- Corner post of a robot's equipment cabinet. It carries three cover panels, not the deck.
- Datum: outer corner line A between rear wall and corner face; heights from the steel plate it stands on. The deck lies at 308.5 mm.
- The outline turns 35° at A, runs 189 mm, then turns 55° at B into the side wall. Both corners are rounded to 30 mm radius.
- Panels are 2 mm thick and lie on the post, flush with the outline.
- M3 panel screws at heights 31, 154 and 277 mm: on the rear wall 21 mm from A; on the corner face 21 and 162 mm from A.
- The side panel hangs on two studs, 26 mm past B, at 46 and 262 mm. Necks are 7 mm, heads 14 mm; it slides 12 mm forward to come off.
- An antenna fitting with a 19 mm nut sits mid-face at 56.5 mm.
- Indoors. 200 a year, left and right.

The post has to follow two bends, hold M3 threads and be welded to a steel plate, so it is laser-cut from 3 mm S235 and its two corners are bent in a press brake, to 25 mm inside radius. Three millimetres gives an M3 screw six pitches of thread.

The sheet lies 2 mm inside the outline, which brings the panels flush. Flanges run 34 mm along the rear wall and 54 mm along the side. The longer one has room for the keyholes: 8 mm slots for the 7 mm necks, each opening into a 16 mm hole 12 mm further forward, through which the 14 mm heads pass.

A 100 x 250 mm window in the corner face clears the antenna's nut. It is centred on the height, as are all holes, so the same piece turned over serves the other side and the antenna still falls inside the window. One part number covers both corners.

A post of the full 308.5 mm would touch the deck, which it must not carry. So it is 306.5 mm tall, 1 mm short at each end, and is welded to the plate on 1 mm steel shims: it clears the deck by 1 mm, and its holes keep their heights, either way up.

The model, in build123d:

```python
"""Rear post. Dark corner of the cabinet frame, the same on both sides when turned over.

Drawn in its place on the robot's right side, X forward and Z up: corner line A is at X -480, Y -205, and the top of the steel plate at Z 383.5.
The skirts are the robot's lower covers."""

import math
from build123d import *

REAR, FRONT, HALF_WIDTH = -480, 475, 360  # outline at the top of the skirts
REAR_HALF, FRONT_HALF, REAR_CORNER, FRONT_CORNER = 205, 190, -372, 369
CORNER_R = 30
LEAN = 5
SKIRT_TOP = 385
DECK_TOP = 700
SKIN, PANEL, POST, DECK = 1.5, 2, 3, 8  # thickness of skirts, white panels, corner posts and deck
SLOT_Z = 197
SLOT_HIGH = 26
REAR_STRIP, FRONT_STRIP = (18, 16), (50, 66)  # how far the dark corners show along the side and along the corner face
POST_REVEAL, POST_LAP, PANEL_SCREW_IN = 10, (36, 30), 11
POST_GAP = 1  # under the deck, and over the plate, where shims fill it
DECK_Z, PLATE_Z = DECK_TOP - DECK, SKIRT_TOP - SKIN
PANEL_SCREW_Z = [(PLATE_Z + DECK_Z) / 2 + 123 * k for k in (-1, 0, 1)]
PANEL_STUD_Z = [(PLATE_Z + DECK_Z) / 2 + 108 * k for k in (-1, 1)]
PANEL_STUD_IN, PANEL_SLIDE, BUTTON_NECK, BUTTON_HEAD = (8, -22), 12, 7, (14, 3)  # a side panel hangs in keyholes, and slides forward out of them
ANTENNA_Z = 440


def facing(at, way, x=None):
    return Plane(at, x_dir=x, z_dir=way).location


def leaning(z, lean=LEAN):
    """How far the front stands ahead of its place at the top of the skirts."""
    return (SKIRT_TOP - min(z, DECK_TOP)) * math.tan(math.radians(lean)) if lean == LEAN else leaning(SLOT_Z + SLOT_HIGH / 2) + (SLOT_Z - SLOT_HIGH / 2 - z) * math.tan(math.radians(lean))


def corners(z, lean=LEAN):
    ahead = leaning(z, lean)
    return [Vector(REAR, 0, z), Vector(REAR, -REAR_HALF, z), Vector(REAR_CORNER, -HALF_WIDTH, z), Vector(FRONT_CORNER + ahead, -HALF_WIDTH, z), Vector(FRONT + ahead, -FRONT_HALF, z), Vector(FRONT + ahead, 0, z)]


def wall_plane(k, lean=LEAN):
    """Outer face from corner k to the next: X along it, Y up it, Z outward, and the origin on corner k at the top of the skirts."""
    a, b = corners(SKIRT_TOP, lean)[k:k + 2]
    return Plane(a, x_dir=b - a, z_dir=(b - a).cross(corners(SKIRT_TOP + 100, lean)[k + 1] - b))


REAR_WALL, REAR_BEVEL, SIDE_WALL, FRONT_BEVEL, FRONT_WALL = (wall_plane(k) for k in range(5))


def on_wall(wall, corner, along, z):
    """The point of a wall at height z, so far along it from one of the outline's corners."""
    return corners(z)[corner] + wall.x_dir * along


def flat(wall, point):
    at = wall.to_local_coords(point)
    return at.X, at.Y


def side_point(x, z):
    return Vector(x, -HALF_WIDTH, z)


def rear_point(y, z):
    return Vector(REAR, y, z)


def inset(points, by):
    """A path, moved to its left."""
    normals = [Vector(0, 0, 1).cross(b - a).normalized() for a, b in zip(points, points[1:])]
    return [p + (m + n) * (by / (1 + m.dot(n))) for p, m, n in zip(points, normals[:1] + normals, normals + normals[-1:])]


def rounded_path(points, radii):
    """Lines and arcs through the points, rounded at each inner corner."""
    edges, last = [], points[0]
    for a, b, c, r in zip(points, points[1:], points[2:], radii):
        u, v = (b - a).normalized(), (c - b).normalized()
        reach = r * math.tan(math.radians(u.get_angle(v)) / 2)
        edges += [Edge.make_line(last, b - u * reach), Edge.make_tangent_arc(b - u * reach, u, b + v * reach)]
        last = b + v * reach
    return edges + [Edge.make_line(last, points[-1])]


def wall_strip(points, radii, deep, thick, lean=0.0):
    """Section of a sheet that follows the outline, so deep under the outer face, square to its leaning bends."""
    plane = Plane((0, 0, points[0].Z), x_dir=polar_xz(lean), z_dir=polar_xz(lean + 90))
    path = [Vector(*flat(plane, p)) for p in points]
    outer, inner = inset(path, deep), inset(path, deep + thick)
    with BuildSketch(plane) as strip:
        with BuildLine():
            add(rounded_path(outer, [r - deep for r in radii]) + rounded_path(inner, [r - deep - thick for r in radii]))
            Line(outer[0], inner[0])
            Line(outer[-1], inner[-1])
        make_face()
    return strip.sketch


def polar_xz(angle):
    return math.cos(math.radians(angle)), 0, math.sin(math.radians(angle))


def through(wall, points, d):
    with Locations(*[facing(p, wall.z_dir) for p in points]):
        Cylinder(d / 2, 14, mode=Mode.SUBTRACT)


REAR_BEVEL_SPAN = ((1, POST_REVEAL), (2, -REAR_STRIP[1]))  # each white panel runs between two places, given as corner and distance along its wall
SIDE_SPAN = ((2, REAR_STRIP[0]), (3, -FRONT_STRIP[0]))
ANTENNA_AT = (on_wall(REAR_BEVEL, 1, 0, ANTENNA_Z) + on_wall(REAR_BEVEL, 2, 0, ANTENNA_Z)) / 2
SIDE_STUD_AT = [on_wall(SIDE_WALL, k, along + more, z) for (k, along), more in zip(SIDE_SPAN, PANEL_STUD_IN) for z in PANEL_STUD_Z]


def keyholes(studs):
    with BuildSketch(SIDE_WALL) as outline:
        with Locations(*[flat(SIDE_WALL, p + SIDE_WALL.x_dir * PANEL_SLIDE / 2) for p in studs]):
            SlotCenterToCenter(PANEL_SLIDE, BUTTON_NECK + 1)
            with Locations((PANEL_SLIDE / 2, 0)):
                Circle(BUTTON_HEAD[0] / 2 + 1)
    extrude(outline.sketch, -10, mode=Mode.SUBTRACT)


def bevel_screws(wall, span):
    return [on_wall(wall, k, along + way * PANEL_SCREW_IN, z) for (k, along), way in zip(span, (1, -1)) for z in PANEL_SCREW_Z]


def end_screws(point, half, sides=(-1, 1)):
    return [point(s * (half - POST_REVEAL - PANEL_SCREW_IN), z) for s in sides for z in PANEL_SCREW_Z]


low, high = PLATE_Z + POST_GAP, DECK_Z - POST_GAP
edge = corners(low)
with BuildPart() as post:
    extrude(wall_strip([rear_point(POST_REVEAL + 24 - REAR_HALF, low), edge[1], edge[2], side_point(REAR_CORNER + REAR_STRIP[0] + POST_LAP[0], low)], (CORNER_R, CORNER_R), PANEL, POST),
            high - low, dir=(0, 0, 1))
    with BuildSketch(REAR_BEVEL):
        with Locations(flat(REAR_BEVEL, Vector(ANTENNA_AT.X, ANTENNA_AT.Y, PANEL_SCREW_Z[1]))):
            RectangleRounded(100, 250, 15)
    extrude(amount=-10, mode=Mode.SUBTRACT)
    through(REAR_BEVEL, bevel_screws(REAR_BEVEL, REAR_BEVEL_SPAN), 3)
    through(REAR_WALL, end_screws(rear_point, REAR_HALF, [-1]), 3)
    keyholes(SIDE_STUD_AT[:2])

result = post.part
```
